Housing for a small air-driven sprue gripper. Datum: the cylinder axis midway between the jaw pivots, x toward the sprue, z toward the mounting plate.

- Piston: 20 mm seal, 9.85 mm rod. Its front face travels from x = -42 to a stop at -32. Air 6 bar.
- Return spring, 12.6 mm outside, from the piston to x = -23; its room must breathe.
- Cap at x = -62: M22 x 1, its thread ending 6 mm in, then a sealed 19.9 mm spigot reaching 14 mm in.
- Two jaws, 8 mm thick, in the plane z = 0, on 4 x 20 dowels at x = 0, y = ±8. Tails reach x = -16. Dowels must be removable.
- Plate at z = 13, with a keyway 6 wide and 1.5 deep along x. Two M4 x 30 screws at x = -20, y = ±8 pass through its slots, 25 long in x for setting the gripper, into nuts beyond it.
- M5 x 0.5 switch from below at x = -3.5.

100 a year.

The piston must run true in bore and guide at once. I mill the body from one 6061-T6 block and cut thread, 20 mm cylinder, 13.5 mm spring pocket and 10 mm rod guide on one axis in one set-up. Hard anodising protects the running faces.

The block is 68 x 26 x 26. That leaves 3 mm around the cylinder, where 6 bar makes only 0.6 × 10 / 3 = 2 MPa. The cylinder's floor at x = -32 is the piston's stop, and a 2.5 mm hole vents the spring's room.

A fork 8.2 wide holds the jaws between two cheeks. The dowel seats are 3.98 mm and end on a shoulder; a 2.5 mm hole runs on through, to drive the dowels out.

On top a tenon, 30 x 5.9 x 1.2, follows the keyway. The screw heads sink 5 mm into the underside. A tapered lead-in behind the cap's thread lets both seals enter unhurt.

CAD program (FreeCAD, mm):

```python
"""Gripper body."""

import FreeCAD as App
import Part
from FreeCAD import Vector

BREAK = 0.3  # broken edges and small lead-ins
M4_COUNTERBORE = 7.5
SLOT_PITCH = 16
TENON_W, TENON_L, TENON_H = 5.9, 30, 1.2  # the gripper's tenon keeps its aim over the slots' whole length
JAW_T = 8
PIVOT_Y = 8
PIVOT_D = 4
PIVOT_L = 20
PRESS = 0.02
PISTON_STROKE = 10
BODY_X, BODY_W, BODY_H, BODY_CORNER = (-62, 6), 26, 26, 2
FORK_X, FORK_W, VENT_D = -16.5, JAW_T + 0.2, 2.5
BODY_SCREW_X, BODY_SCREW_HOLE, BODY_SINK = -20, 4.3, 5
SWITCH_X = -3.5
SWITCH_THREAD = 5
GUIDE_D, POCKET_D, POCKET_X, BORE_D = 10, 13.5, -23, 20
RETURN_L = 19
PISTON_X = POCKET_X - RETURN_L
CAP_THREAD = 22
CAP_PITCH = 1
SEAL_LEAD = 0.8
BODY_TAP_L = 7.5
BODY_DRILL_L = 9
BORE_X = PISTON_X + PISTON_STROKE  # the piston lands on the bore's floor as the teeth meet, and spares them
BODY_SCREWS = [(BODY_SCREW_X, j * SLOT_PITCH / 2) for j in (-1, 1)]
PIVOTS = [(0, j * PIVOT_Y) for j in (1, -1)]


def countersunk(radius, sink_radius, depth, point, direction):
    """Cutter for a hole with a 90 degree countersink."""
    hole = Part.makeCylinder(radius, depth, point, direction)
    return hole.fuse(Part.makeCone(sink_radius, 0, sink_radius, point, direction))


rear, front = BODY_X
top, bottom = BODY_H / 2, -BODY_H / 2
up, down = Vector(0, 0, 1), Vector(0, 0, -1)

body = Part.makeBox(front - rear, BODY_W, BODY_H, Vector(rear, -BODY_W / 2, bottom))
corners = [e for e in body.Edges if e.BoundBox.ZLength > BODY_H / 2]
body = body.makeFillet(BODY_CORNER, corners)

# tenon
r = TENON_W / 2
x1 = BODY_SCREW_X - TENON_L / 2 + r
x2 = BODY_SCREW_X + TENON_L / 2 - r
slot = Part.Wire([
    Part.LineSegment(Vector(x1, -r, top), Vector(x2, -r, top)).toShape(),
    Part.Arc(Vector(x2, -r, top), Vector(x2 + r, 0, top), Vector(x2, r, top)).toShape(),
    Part.LineSegment(Vector(x2, r, top), Vector(x1, r, top)).toShape(),
    Part.Arc(Vector(x1, r, top), Vector(x1 - r, 0, top), Vector(x1, -r, top)).toShape(),
])
tenon = Part.Face(slot).extrude(Vector(0, 0, TENON_H))
rim = [e for e in tenon.Edges if e.CenterOfMass.z > top + TENON_H - 0.01]
tenon = tenon.makeChamfer(BREAK, rim)
body = body.fuse(tenon).removeSplitter()

# fork for the jaws
body = body.cut(Part.makeBox(front - FORK_X, BODY_W, FORK_W, Vector(FORK_X, -BODY_W / 2, -FORK_W / 2)))

# cap thread, cylinder, spring pocket and rod guide, on one axis; the guide runs on along both cheeks
minor = (CAP_THREAD - CAP_PITCH) / 2
profile = [
    (rear, 0), (front, 0), (front, GUIDE_D / 2), (POCKET_X + BREAK, GUIDE_D / 2),
    (POCKET_X, GUIDE_D / 2 + BREAK), (POCKET_X, POCKET_D / 2),
    (BORE_X, POCKET_D / 2), (BORE_X, BORE_D / 2),
    (rear + BODY_DRILL_L + SEAL_LEAD, BORE_D / 2), (rear + BODY_DRILL_L, minor),
    (rear + BODY_TAP_L, minor), (rear + BODY_TAP_L, CAP_THREAD / 2), (rear, CAP_THREAD / 2),
]
outline = Part.makePolygon([Vector(x, y, 0) for x, y in profile + profile[:1]])
body = body.cut(Part.Face(outline).revolve(Vector(0, 0, 0), Vector(1, 0, 0), 360))

for x, y in PIVOTS:  # the dowels' seats, and the holes to drive them out
    body = body.cut(countersunk((PIVOT_D - PRESS) / 2, PIVOT_D / 2 + BREAK, (BODY_H + PIVOT_L) / 2,
                                Vector(x, y, top), down))
    body = body.cut(Part.makeCylinder(VENT_D / 2, BODY_H / 2, Vector(x, y, bottom), up))

for x, y in BODY_SCREWS:
    body = body.cut(Part.makeCylinder(BODY_SCREW_HOLE / 2, BODY_H + 1, Vector(x, y, bottom), up))
    body = body.cut(Part.makeCylinder(M4_COUNTERBORE / 2, BODY_SINK, Vector(x, y, bottom), up))

# vents the spring's room
body = body.cut(Part.makeCylinder(VENT_D / 2, BODY_H / 2, Vector((POCKET_X + BORE_X) / 2, 0, bottom), up))

body = body.cut(countersunk(SWITCH_THREAD / 2, SWITCH_THREAD / 2 + BREAK, BODY_H / 2,
                            Vector(SWITCH_X, 0, bottom), up))

result = body
Part.show(result)
```
